- Closes the upper end of an air cylinder that works a valve, and stops its piston there.
- Datum: the tube's end face.
- Tube: 130 mm bore, 135 outside, with a lead-in 3 mm long. An O-ring of 124 × 3.5 mm seals it from inside.
- Four M10 tie rods, 52 mm from the centre line in both directions, pull the cap onto the tube.
- Piston: it must stop when its rubber ring, 98 to 124 mm across, is 18 mm inside the tube. A lip on it, 106 mm across, then reaches 1.5 mm further, and the rod's end 5.5 mm.
- Air: one G1/4 port, facing sideways, still open with the piston at the stop.
- Load: 7 bar, 9.3 kN in all. Damp, hosed.
- 1,500 a year, at low cost and mass.

A flat plate with a ring, a boss and lobes is natural casting work. At 1,500 a year gravity die casting in A356 pays and keeps the cap light. Sides and boss have 2° of draft, and the faces that locate and seal are turned afterwards.

The ring is both spigot and stop. It is 129.6 mm across and reaches 18 mm into the tube, where its end meets the piston's rubber. Inside it is 111 mm at the root and slightly wider at the mouth, so the piston's lip and the rod's end pass into it. The O-ring's groove is 124.6 mm in diameter, which squeezes the 3.5 mm cord to 2.7.

The plate is 10 mm thick. Taken as a round plate held at the tie rods' circle, 7 bar gives 1.24 × 0.7 × (73.5/10)² = 47 MPa; four corners hold it less evenly, so it needs a pressure test.

The port runs in from the side through a boss, and an 8 mm duct opens inside the ring, where the stopped piston cannot cover it.

The part in FreeCAD (millimetres):

```python
"""Top cap. Origin: the tube's seat; the spigot points up."""

from math import acos, cos, degrees, radians, sin, tan

import FreeCAD as App
import Part
from FreeCAD import Vector

CAST_FILLET, CAST_EDGE = 3, 1.5
STROKE = 152
TUBE_L = 214
CAP_T, CAP_BULGE, CAP_SIDE_R, LOBE_R, CAP_BLEND, DRAFT = 10, 70, 130, 13, 50, 2
TIE_XY = 52
TIE_CLEAR = 11
PORT_BOSS_D, PORT_X, PORT_Z = 22, 70, 13
SPIGOT_D, LOWER_SPIGOT, RECESS_D = 129.6, 12, 111
PORT_TAP = (13.16, 1.337, 12, 28)  # G1/4, ISO 228, on the right of the cap
PORT_DRILL, PORT_BOSS_X, DUCT_D, DUCT_X = 11.8, 33, 8, 47
TUBE_GROOVE = (124.6, 3.5, 4.4)  # diameter, start, width
PISTON_H = 35
BUFFER_LIP = (106, 1.5)
EDGE = 1


def around(radius, angle, centre=(0, 0)):
    """The point at an angle from straight up."""
    return centre[0] + radius * sin(radians(angle)), centre[1] + radius * cos(radians(angle))


def pair(x, y):
    return [(x, y), (-x, y)]


TIES = pair(TIE_XY, -TIE_XY) + pair(TIE_XY, TIE_XY)
TOP_SPIGOT = TUBE_L - LOWER_SPIGOT - (PISTON_H - 2 * BUFFER_LIP[1]) - STROKE


def cap_outline(z, inset=0):
    """Four lobes for the tie rods, and sides that bulge round the tube."""
    slope = radians(DRAFT)
    middle = TIE_XY + LOBE_R + TIE_XY * tan(slope)
    lobe = (middle - LOBE_R / cos(slope)) / (1 + tan(slope))
    lobe_centre = (lobe, lobe)
    side_centre = (0, CAP_BULGE - CAP_SIDE_R)

    # the blend touches the bulge and the straight flank of the lobe
    flank = (middle - side_centre[1]) * cos(slope)
    meet = DRAFT + degrees(acos((flank + CAP_BLEND) / (CAP_SIDE_R + CAP_BLEND)))
    blend_centre = around(CAP_SIDE_R + CAP_BLEND, meet, side_centre)

    bulge_end = around(CAP_SIDE_R - inset, meet, side_centre)
    blend_mid = around(-CAP_BLEND - inset, (meet + DRAFT) / 2, blend_centre)
    blend_end = around(-CAP_BLEND - inset, DRAFT, blend_centre)
    lobe_start = around(LOBE_R - inset, DRAFT, lobe_centre)
    lobe_mid = around(LOBE_R - inset, 45, lobe_centre)

    # one quarter, from the top side to the right side
    quarter = [(0, CAP_BULGE - inset), bulge_end, blend_mid, blend_end, lobe_start, lobe_mid]
    quarter += [p[::-1] for p in (lobe_start, blend_end, blend_mid, bulge_end)]

    outline = []
    start = Vector(-bulge_end[0], bulge_end[1], z)
    for _ in range(4):
        p = [Vector(x, y, z) for x, y in quarter]
        outline += [
            Part.Arc(start, p[0], p[1]),
            Part.Arc(p[1], p[2], p[3]),
            Part.LineSegment(p[3], p[4]),
            Part.Arc(p[4], p[5], p[6]),
            Part.LineSegment(p[6], p[7]),
            Part.Arc(p[7], p[8], p[9]),
        ]
        start = p[9]
        quarter = [(y, -x) for x, y in quarter]
    return Part.Wire([curve.toShape() for curve in outline])


def boss_outline(z, inset=0):
    """The port boss, a rectangle with round corners."""
    r = CAST_FILLET - inset
    left, right = PORT_BOSS_X + CAST_FILLET, PORT_X + 2 - CAST_FILLET
    y = PORT_BOSS_D / 2 + 1 - CAST_FILLET
    corners = [(right, y), (left, y), (left, -y), (right, -y)]
    arcs = [
        Part.makeCircle(r, Vector(cx, cy, z), Vector(0, 0, 1), 90 * i, 90 * (i + 1))
        for i, (cx, cy) in enumerate(corners)
    ]
    edges = []
    for arc, following in zip(arcs, arcs[1:] + arcs[:1]):
        end = arc.valueAt(arc.LastParameter)
        edges += [arc, Part.makeLine(end, following.valueAt(following.FirstParameter))]
    return Part.Wire(edges)


def round_bottom(shape):
    bottom = min(shape.Faces, key=lambda f: f.CenterOfMass.z)
    return shape.makeFillet(CAST_EDGE, bottom.Edges)


def spigot(height):
    """The ring that centres the tube and stops the piston, standing on z = 0."""
    lean = height * tan(radians(DRAFT))
    outside, inside = SPIGOT_D / 2, RECESS_D / 2
    groove_d, start, width = TUBE_GROOVE
    profile = [
        (inside, 0),
        (outside, 0),
        (outside, start),
        (groove_d / 2, start),
        (groove_d / 2, start + width),
        (outside, start + width),
        (outside, height - EDGE),
        (outside - EDGE, height),
        (inside + lean, height),
        (inside, 0),
    ]
    face = Part.Face(Part.makePolygon([Vector(x, 0, z) for x, z in profile]))
    return face.revolve(Vector(0, 0, 0), Vector(0, 0, 1), 360)


def cap_holes():
    """Tie rod holes, air port and its duct, in a cap whose spigot points up."""
    ties = [
        Part.makeCylinder(TIE_CLEAR / 2, 3 * CAP_T, Vector(x, y, -1.5 * CAP_T))
        for x, y in TIES
    ]
    port, inward = Vector(PORT_X, 0, -PORT_Z), Vector(-1, 0, 0)
    tap = Part.makeCylinder(PORT_TAP[0] / 2, PORT_TAP[2], port, inward)
    drill = Part.makeCylinder(PORT_DRILL / 2, PORT_TAP[3], port, inward)
    duct = Part.makeCylinder(DUCT_D / 2, PORT_Z, Vector(DUCT_X, 0, -PORT_Z))
    return tap.multiFuse([drill, duct] + ties)


def top_cap_casting():
    plate = Part.makeLoft(
        [cap_outline(0), cap_outline(-CAP_T, CAP_T * tan(radians(DRAFT)))], True, True
    )
    cap = round_bottom(plate)

    boss_h = PORT_Z + PORT_BOSS_D / 2
    boss = round_bottom(
        Part.makeLoft(
            [boss_outline(0), boss_outline(-boss_h, boss_h * tan(radians(DRAFT)))], True, True
        )
    )

    casting = cap.fuse(boss).removeSplitter()
    casting = casting.fuse(spigot(TOP_SPIGOT)).removeSplitter()
    recess_edges = [
        e
        for e in casting.Edges
        if isinstance(e.Curve, Part.Circle)
        and abs(2 * e.Curve.Radius - RECESS_D) < 0.01
        and abs(e.CenterOfMass.z) < 0.01
    ]
    return casting.makeFillet(CAST_EDGE, recess_edges)


# the port's face is machined flat
port_facing = Part.makeBox(10, 100, 100, Vector(PORT_X, -50, -50))

result = top_cap_casting().cut(port_facing).cut(cap_holes())
Part.show(result)
```
